Design the fixed axle for a load wheel at the front of a pallet truck's leg.

The wheel runs on its own two ball bearings. Its hub is 79 mm long with a 20 mm bore. It stands between two 10 mm steel side plates whose outer faces are 100 mm apart, and these have reamed 20 mm holes. The axle goes in from the outer side of the leg.

What it must do:
- carry 17 kN when this wheel alone stands on a sill;
- stay in place, yet let a worn wheel be changed with hand tools;
- stand out no more than 10 mm on either side, since pallets pass along the inside;
- resist damp floors and washing water.

Quantity: 1,200 a year.

Strength settles the material. If the whole 17 kN stood in the middle between plate centres 90 mm apart, the moment would be 17,000 x 90 / 4 = 383 Nm. On a 19.95 mm shaft that is about 490 MPa. Plain structural steel would yield, so the axle is turned from heat-treated 42CrMo4, which yields at about 750 MPa.

The diameter is turned 0.05 mm under the bore, so that the coated axle slides in by hand. A head 28 mm across and 4 mm thick stops it on the outside. A groove for a standard 20 mm circlip holds it on the inside, 100.6 mm from the head, which leaves 0.6 mm over the plates. The end stands 5.6 mm past the inner plate and is chamfered for entry.

The axle has a zinc-flake coating 0.01 mm thick all over, and grease is put on at assembly. Grease alone would not meet the need: washing water takes it off the head and the end, and rust could then creep into the holes and seize a bare axle. The coating adds 0.02 mm to the diameter, and the 0.03 mm of play that is left still lets it slide in by hand. The model below has the turned sizes, before coating.

The model, in CadQuery:

```python
"""Wheel axle."""

import cadquery as cq

PLAY = 0.05  # as turned; the zinc-flake coating takes 0.02 of it
CLIP = {20: (19, 1.2), 25: (23.9, 1.2), 30: (28.6, 1.5)}  # DIN 471: groove, thickness
LEG_W = 100
AXLE_GRIP = LEG_W + 0.6


def turned(points):
    """A turned piece from its half section (diameter, z)."""
    return (
        cq.Workplane("XZ")
        .polyline([(d / 2, z) for d, z in points])
        .close()
        .revolve(360, (0, 0, 0), (0, 1, 0))
    )


def groove(d, root, z, width):
    return [(d, z), (root, z), (root, z + width), (d, z + width)]


d = 20
grip = AXLE_GRIP
tail = 5

s, (root, clip) = d - PLAY, CLIP[d]
start = [(0, -4), (d + 8, -4), (d + 8, 0), (s, 0)]

result = turned([*start, *groove(s, root, grip, clip + 0.1), (s, grip + tail - 1), (s - 2, grip + tail), (0, grip + tail)])
```
